- The removable front cover of a robot's column, over its computer and loudspeaker.
- Datum: the column's axis at deck level.
- Two uprights have their outer faces at x = ±131, with M4 threads 32 ahead of the axis, at heights of 40, 335 and 630.
- A top plate ends the column at 675; its front edge is 78 ahead.
- The base's deck runs to 179 ahead.
- A loudspeaker panel, 238 by 272, screws on in front with M4 at x = ±100, 397 and 638 up the face. Its speaker, 104 square, is centred 478 up; a volume control is at x = −86, 429 up.
- A strip of each upright, 12 ahead of the axis, stays visible.
- It carries the speaker panel only. Wiped with disinfectant.
- 15 a year.

The uprights carry the column, so this is only a skin: 2 mm 5052-H32, laser cut, folded twice into a U and powder coated.

Its front leans from 149 ahead at the deck to 80 at the top, where it closes on the top plate. The legs therefore taper, and end 12 ahead of the axis. Outside it is 266 wide, so the legs lie flat on the uprights. Three screws a side hold it, in 5 mm holes that forgive the folds' error.

An opening, 200 by 214, lets the speaker and volume control through, and the panel covers it all round. Four 5.4 holes take pressed-in M4 nuts for the panel, because 2 mm of aluminium is too thin for a thread that is opened often.

The part in build123d (millimetres):

```python
"""Front shell. z = 0 is the floor, 470 below the deck; the column's axis is x = y = 0, and ahead is -y."""

import math
from build123d import *

CLEAR = {3: 3.4, 4: 4.5, 5: 5.5, 6: 6.6, 8: 9}
CLINCH_HOLE = {4: 5.4, 5: 6.4}
SKIN = 2  # sheet of the covers
DECK_Z = 470
COLUMN_W = 266
COLUMN_TOP = 1145
COLUMN_FRONT = (-149, -80)
SPINE_SHOWS = 24
SHELL_SCREW_Y = 32
SHELL_SCREW_Z = (510, 805, 1100)
PANEL_V = (385, 657)
PANEL_SCREWS = [(x, v) for x in (-100, 100) for v in (397, 638)]
X = Vector(1, 0, 0)
Z = Vector(0, 0, 1)
UP, DOWN = (Align.CENTER, Align.CENTER, Align.MIN), (Align.CENTER, Align.CENTER, Align.MAX)
CUT = Mode.SUBTRACT


def corners(width, length, about=(0, 0)):
    return [(about[0] + i * width / 2, about[1] + j * length / 2) for i, j in ((-1, -1), (1, -1), (1, 1), (-1, 1))]


def on(origin, z=Z, x=None):
    """The plane through origin that faces z."""
    return Plane(origin=origin, z_dir=z, x_dir=x if x is not None else (X if abs(Vector(z).X) < 1e-6 else Z.cross(Vector(z))))


def outline(points, plane=Plane.XY):
    """A face. A point with a third number is reached on an arc of that radius, which turns left if positive."""
    edges = []
    for a, b in zip(points[-1:] + points[:-1], points):
        p, q = Vector(*a[:2]), Vector(*b[:2])
        if (q - p).length < 1e-6:
            continue
        if len(b) > 2 and b[2]:
            rise = abs(b[2]) - math.sqrt(max(b[2] ** 2 - (q - p).length ** 2 / 4, 0))
            edges.append(Edge.make_three_point_arc(p, (p + q) / 2 + (q - p).normalized().cross(Z) * math.copysign(rise, b[2]), q))
        else:
            edges.append(Edge.make_line(p, q))
    face = Face(Wire(edges))
    return (face if face.normal_at().Z > 0 else -face).moved(plane.location)


def rounded(points, radius=0):
    """Points for outline(): a polygon whose corners are rounded by their third number, or by radius."""
    out = []
    for a, b, c in zip(points[-1:] + points[:-1], points, points[1:] + points[:1]):
        r, p = b[2] if len(b) > 2 else radius, Vector(*b[:2])
        u, v = (p - Vector(*a[:2])).normalized(), (Vector(*c[:2]) - p).normalized()
        back = r * math.tan(math.radians(u.get_angle(v)) / 2)
        out += [tuple(p - u * back)[:2], (*tuple(p + v * back)[:2], math.copysign(r, u.cross(v).Z))]
    return out


def plate(points, thickness, plane=Plane.XY, mode=Mode.ADD):
    extrude(outline(points, plane), amount=thickness, dir=plane.z_dir, mode=mode)


def opening(x, y, width, length, radius, depth, plane=Plane.XY):
    plate(rounded(corners(width, length, (x, y)), radius), depth, plane, CUT)


def rods(plane, spots, d, length, mode=Mode.ADD):
    with Locations(*[plane.location * Pos(*s[:2]) for s in spots]):
        Cylinder(d / 2, abs(length), align=UP if length > 0 else DOWN, mode=mode)


def holes(plane, spots, d, depth):
    """Holes that go into the plane, against its normal."""
    rods(plane, spots, d, -depth, CUT)


def bend(sheet, at, toward, length, angle, t, r):
    """Bends the edge of a sheet that lies from its plane up to t: down by a positive angle, up by a negative one.
    at is the middle of the edge and toward points off the sheet. Gives the flange's plane, with y running away from the bend."""
    edge = Plane(sheet.location * Pos(*at) * Rot(0, 0, toward - 90))
    axis = Axis(edge.from_local_coords((0, 0, -r if angle > 0 else t + r)), edge.x_dir * (-1 if angle > 0 else 1))
    revolve(outline(corners(length, t, (0, t / 2)), on(edge.origin, -edge.y_dir, edge.x_dir)), axis, abs(angle))
    spin = lambda v: v.rotate(Axis((0, 0, 0), axis.direction), abs(angle))
    return Plane(axis.position + spin(edge.origin - axis.position), spin(edge.x_dir), spin(edge.z_dir))


def seen(plane, points):
    """Where points in space lie on a plane."""
    return [tuple(plane.to_local_coords(Vector(p)))[:2] for p in points]


def leaning(ys, way):
    """The outer face of the column's front (way -1) or rear (1), from the middle of its foot."""
    return on((0, ys[0], DECK_Z), Vector(0, COLUMN_TOP - DECK_Z, ys[0] - ys[1]) * way, X * -way)


FRONT_FACE = leaning(COLUMN_FRONT, -1)


def column_shell(face, way):
    """A U of sheet whose legs end beside the spine's strip."""
    inner, half = face.offset(-SKIN), COLUMN_W / 2 - 2 * SKIN
    low, high = 0.5, (COLUMN_TOP - DECK_Z - 0.2) / face.y_dir.Z
    plate([(-half, low), (half, low), (half, high), (-half, high)], SKIN, inner)
    for side in (-1, 1):
        leg = bend(inner, (side * half, (low + high) / 2), 90 - side * 90, high - low, 90, SKIN, SKIN)
        foot, head = seen(leg, [(0, way * SPINE_SHOWS / 2, z) for z in (DECK_Z + 0.3, COLUMN_TOP)])
        end = math.copysign((high - low) / 2, head[0])
        plate([(-end, 0), (end, 0), head, foot], SKIN, leg)
        holes(leg.offset(SKIN), seen(leg, [(0, way * SHELL_SCREW_Y, z) for z in SHELL_SCREW_Z]), CLEAR[4] + 0.5, SKIN)


with BuildPart() as part:
    column_shell(FRONT_FACE, -1)
    opening(0, (PANEL_V[0] + PANEL_V[1]) / 2 - 3, 200, 214, 8, SKIN, FRONT_FACE.offset(-SKIN))
    holes(FRONT_FACE, PANEL_SCREWS, CLINCH_HOLE[4], SKIN)

result = part.part
```
